The switchgear of a battery vehicle should be wired on the bench and go in as one unit, on this carrier. x and y are measured from the middle of its four fixing points.

Fixing: M4 threads in a steel floor, 200 × 104 apart, with 10 mm spacers on them. Screw ends stand up to 2 mm out of that floor. The floor is 410 wide between walls and runs from y −69 to +111.

To be carried, 1.3 kg in all, each with M4 screws from above:
- a top-hat rail at x −170 and 22, y 0
- two contactors at x 54 and 102, each at y ±27
- a fuse holder at x 148, y ±35

Each device must come off from above with the carrier in place. Dry, indoors, 300 a year.

Since each device must come off from above, every device screw needs a thread in the plate itself. That sets 4 mm: a full diameter for M4. The weight of 1.3 kg would ask for less.

It is a flat piece of S235, laser-cut and tapped in eight places, with four 4.5 mm holes for the fixing screws. At 356 × 124 with 5 mm corners it reaches 8 mm past the rail's outer screw and leaves 27 mm to each wall for cables. On its spacers it clears the screw ends below by 8 mm, which also leaves room for the tips of the device screws.

There is no fold, so the rail and all the feet lie on one level. It is zinc plated.

The part in OpenSCAD (millimetres):

```openscad
// Power plate.

$fn = 96;

T4 = 4;
CLEAR_M4 = 4.5;  // ISO 273 clearance hole
POWER_PLATE = [356, 124];
POWER_SCREWS = [200, 104];
DIN_X = -74;
DIN_SCREWS = 192;
CONTACTOR_X = [54, 102];
CONTACTOR_SCREWS = 54;
FUSE_X = 148;
FUSE_SCREWS = 70;
CORNER_R = 5;
eps = 0.01;

// The four corners of a hole pattern.
function grid(size) =
    [for (sx = [1, -1], sy = [-1, 1]) [sx * size.x / 2, sy * size.y / 2]];

// DIN rail, contactors and fuse holder.
function power_screws() = [
    for (s = [-1, 1]) [DIN_X + s * DIN_SCREWS / 2, 0],
    for (x = CONTACTOR_X, s = [-1, 1]) [x, s * CONTACTOR_SCREWS / 2],
    for (s = [-1, 1]) [FUSE_X, s * FUSE_SCREWS / 2]
];

module rounded_rectangle(size, r) {
    offset(r = r)
        square([size.x - 2 * r, size.y - 2 * r], center = true);
}

module holes(points, d) {
    for (p = points)
        translate([p.x, p.y, -eps])
            cylinder(d = d, h = T4 + 2 * eps);
}

module plate() {
    difference() {
        linear_extrude(height = T4)
            rounded_rectangle(POWER_PLATE, CORNER_R);
        holes(grid(POWER_SCREWS), CLEAR_M4);
        holes(power_screws(), 4);
    }
}

plate();
```
